The battery door under a toy quadcopter swings through 90° on two short pins, one pushed in from each side, and must come off for repair. Measured inward from the outer face of the body's ABS knuckle, each pin passes a 1.58 mm hole 3 mm long, then a 0.2 mm gap, then enters a blind bore in the door, 1.74 mm across and 3 mm deep. A hard landing loads each pin with about 9 N across its axis, the craft is used in damp gardens, and 200,000 pins are needed a year.

The pin should stay fixed in the body and let the door turn. Its first 2.7 mm is a raised band, knurled and 1.66 ± 0.02 mm across the crests, which bite into the knuckle. The rest is 1.5 mm across and runs with 0.24 mm of play in the door.

A band of 1.6 mm would not hold in every body: a moulded hole this small varies by about ±0.03 mm, and at 1.61 mm it would leave the pin 0.01 mm loose. At 1.66 ± 0.02 mm the knurl's crests bite by 0.03 to 0.13 mm.

It reaches 6 mm in, so 2.8 mm engages the door and 0.2 mm stays free at the bottom of the bore. The 9 N shears a section of 1.77 mm², about 5 MPa. Bending weighs more: the load acts midway along the engaged 2.8 mm, 1.9 mm from the end of the band, and its 17 N·mm puts about 52 MPa on the 1.5 mm round. Even soft stainless steel yields only at about 200 MPa.

A head 2.4 mm across and 0.5 mm thick stops the pin against the knuckle and gives pliers an edge to pull it out by. The tip is pointed by 0.2 mm to find the second bore.

Stainless steel resists the damp. At 200,000 a year, heading from wire is quicker than turning and wastes almost nothing.

The part in build123d (millimetres):

```python
"""Hinge pin."""

from build123d import *

PIN_D = 1.5
PIN_L = 6
PIN_KNURL = (1.66, 2.7)  # across the crests, within 0.02 either way, and length
PIN_HEAD = (2.4, 0.5)
PIN_POINT = 0.2


def hinge_pin_profile():
    """Radius and length: a head to pull it by, a raised knurl for the shell's knuckle, and a plain end for the door."""
    head, knurl, r = PIN_HEAD[0] / 2, PIN_KNURL[0] / 2, PIN_D / 2
    return [(0, -PIN_HEAD[1]), (head, -PIN_HEAD[1]), (head, 0), (knurl, 0), (knurl, PIN_KNURL[1]), (r, PIN_KNURL[1] + 0.2), (r, PIN_L - PIN_POINT), (r - PIN_POINT, PIN_L), (0, PIN_L)]


with BuildPart() as pin:
    with BuildSketch(Plane.XZ):
        Polygon(*hinge_pin_profile(), align=None)
    revolve(axis=Axis.Z)

result = pin.part
```
